Design the foot that holds a 2.8 kg transformer on a cabinet's mounting plate. One goes on each face of the laminated core; we need 40,000 a year.

Heights are from the plate, widths from the core's centreline, depths outward from the core's face.
- Core: 96 wide, underside at height 3.
- Two M4 core bolts, at ±40 and height 11, clamp the foot to the core. Their heads and washers stand 7.5 off the foot. On one of the two feet, one bolt sits in an insulating bush, whose neck, 4.9 across, goes through the foot into the core; both feet are the same part.
- Two M5 plate screws at ±42, depth 14, heads 9.5 across, driven from above. Allow about 2 mm of adjustment outwards.
- The coil's flange, 63.5 wide, overhangs to depth 15 at height 19. Ribs under it reach down to height 15.

In transit each plate screw can pull 41 N away from the core. Dry cabinet air, 40 °C.

The foot has to turn a vertical clamp face into a horizontal screw face, so it is a bent angle: DC01 sheet, stamped in a progressive die and painted black.

Thickness is boxed in. The 41 N pull acts 13 mm from the upright on a strip about 20 mm wide: 71 MPa at 1.5 mm, but 160 MPa at 1 mm, past DC01's 140 MPa yield. Upwards, the M5 head starts at depth 9.25 and the bolt head ends 7.5 off the foot, so anything over 1.75 mm collides. I use 1.5 mm.

The upright is 24 mm high with a 66 mm notch from height 14, which clears the flange and its ribs. The arms left beside the notch keep 10 mm of steel above each 5.2 mm bolt hole; a straight edge at 14 would leave 0.4 mm.

The flat is 22 mm deep. Its 5.8 x 10 mm slots allow 2.1 mm of adjustment outwards. It also has two M4 tapped holes.

The part in build123d (millimetres):

```python
"""Foot."""

from build123d import *

CORE_W = 96
CORE_Z = 43
BOLT_X = 40
BOLT_Z = 32
FOOT_T, FOOT_R, FOOT_H, FOOT_L, FOOT_CORNER = 1.5, 1.5, 24, 22, 1
NOTCH_W, NOTCH_Z, NOTCH_CHAMFER, BOLT_HOLE = 66, 14, 3.5, 5.2
SLOT_X, SLOT_Y, SLOT_W, SLOT_L = 42, 14, 5.8, 10
TAPPED_X, TAPPED_Y = 24, 12  # two M4 holes
BOLT_D = 4
UP = (Align.CENTER, Align.MIN)

with BuildPart() as part:
    with BuildSketch(Plane.YZ) as angle:
        Polygon((0, 0), (0, FOOT_H), (-FOOT_T, FOOT_H), (-FOOT_T, FOOT_T), (-FOOT_L, FOOT_T), (-FOOT_L, 0), align=None)
        fillet(angle.vertices().sort_by_distance((-FOOT_T, FOOT_T))[0], FOOT_R)
        fillet(angle.vertices().sort_by_distance((0, 0))[0], FOOT_R + FOOT_T)
    extrude(amount=CORE_W / 2, both=True)
    # notch for the bobbin, core bolt holes
    with BuildSketch(Plane.XZ) as cuts:
        with Locations((0, NOTCH_Z)):
            Rectangle(NOTCH_W, FOOT_H, align=UP)
        chamfer(cuts.vertices().group_by(Axis.Y)[0], NOTCH_CHAMFER)
        fillet(cuts.vertices(), FOOT_CORNER)
        with Locations((0, CORE_Z - BOLT_Z)), GridLocations(2 * BOLT_X, 0, 2, 1):
            Circle(BOLT_HOLE / 2)
    extrude(amount=FOOT_T, mode=Mode.SUBTRACT)
    fillet(part.edges().filter_by(Axis.Y).group_by(Axis.Z)[-1], FOOT_CORNER)
    fillet(part.edges().filter_by(Axis.Z).group_by(Axis.Y)[0], FOOT_CORNER)
    # mounting slots
    with BuildSketch():
        with Locations((-SLOT_X, -SLOT_Y), (SLOT_X, -SLOT_Y)):
            SlotOverall(SLOT_L, SLOT_W, rotation=90)
    extrude(amount=FOOT_T, mode=Mode.SUBTRACT)
    with Locations((-TAPPED_X, -TAPPED_Y, FOOT_T), (TAPPED_X, -TAPPED_Y, FOOT_T)):
        Hole(BOLT_D / 2)

result = part.part
```
